Please draw the roof of the left-hand turret cover on a demolition robot. It keeps falling rubble and spray off a driver board and a work lamp. 60 a year.

Datum: x forward from the slew axis, y to the left, z above the floor.

The cover's wall is 2 mm steel sheet, and its upper edge will be trimmed to your roof. Seen from above, its outside runs through (268, 100), (165, 272), (-165, 272) and (-165, 100), with corner radii of 12, 110 and 32 at the first three. The side at y = 100 is open towards the arm.

There the roof rests on a lip of the turret, which slopes down to the front by 4.5° from z = 928 at x = -165. The lip has M6 nuts at x = -110 and 79, y = 118.

Keep clear of the board's box, up to z = 819 between x = -118 and 98, and of the lamp behind the slanted front, up to z = 813. One person lifts the whole cover off, and people lean on it.

It has to be light enough to lift and stiff enough to lean on, so I use 2 mm DC01 sheet, about 1 kg. It matches the wall's thickness, and the two weld together without burning through.

The rear part lies flat on the lip and keeps its slope of 4.5°. Ahead of x = 150 the roof falls more steeply, by about 24°, to z = 850 at the nose. Rubble slides off there, and the lamp still has more than 30 mm above it. The two slopes join in a curve of 200 mm radius. It is rolled, and it stiffens the sheet across its width.

The outline follows the wall's outer face, so the edges meet flush and the corner weld can be dressed smooth before powder coating.

Two 6.6 mm holes over the lip's nuts hold the inner side. They are square to the slope, so the screw heads sit flat.

The model, in CadQuery:

```python
"""Cover roof left."""

import cadquery as cq

COVER_T, COVER_Y, COVER_OUT, COVER_REAR, COVER_NOSE, COVER_SHOULDER = 2, 100, 272, -165, 268, 165
COVER_LOW, COVER_REAR_TOP, COVER_BROW, COVER_NOSE_TOP = 692, 928, (150, 903), 850
COVER_SCREWS_X = (-110, 80)
COVER_SCREW_Y = 118
CLEAR = {4: 4.5, 6: 6.6, 8: 9, 10: 11, 12: 13.5}  # clearance holes, ISO 273

COVER_ROOF = cq.Plane(
    origin=(COVER_REAR, 0, COVER_REAR_TOP),
    xDir=(COVER_BROW[0] - COVER_REAR, 0, COVER_BROW[1] - COVER_REAR_TOP),
    normal=(COVER_REAR_TOP - COVER_BROW[1], 0, COVER_BROW[0] - COVER_REAR),
)
ROOF_SCREWS = [(x - COVER_REAR, COVER_SCREW_Y) for x in COVER_SCREWS_X]


def cover_form():
    """The room that a turret cover encloses: its plan, cut off by the roof's curve."""
    plan = (
        cq.Workplane("XY")
        .polyline([(COVER_NOSE, COVER_Y), (COVER_SHOULDER, COVER_OUT), (COVER_REAR, COVER_OUT), (COVER_REAR, COVER_Y)])
        .close()
        .extrude(1000)
    )
    for x, y, r in ((COVER_NOSE, COVER_Y, 12), (COVER_SHOULDER, COVER_OUT, 110), (COVER_REAR, COVER_OUT, 32)):
        plan = plan.edges("|Z").edges(cq.selectors.NearestToPointSelector((x, y, 500))).fillet(r)
    roof = (
        cq.Workplane("XZ")
        .polyline([
            (COVER_REAR, COVER_LOW),
            (COVER_NOSE, COVER_LOW),
            (COVER_NOSE, COVER_NOSE_TOP),
            COVER_BROW,
            (COVER_REAR, COVER_REAR_TOP),
        ])
        .close()
        .extrude(-300)
        .edges("|Y")
        .edges(cq.selectors.NearestToPointSelector((COVER_BROW[0], 150, COVER_BROW[1])))
        .fillet(200)
    )
    return plan.intersect(roof)


top = cover_form().faces().filter(lambda f: f.normalAt().z > 0.5)
sheets = [face.translate(COVER_ROOF.zDir * 0.2).thicken(COVER_T) for face in top.vals()]
screws = cq.Workplane(COVER_ROOF).pushPoints(ROOF_SCREWS).circle(CLEAR[6] / 2).extrude(10, both=True)

result = cq.Workplane("XY").newObject(sheets).combine().cut(screws)
```
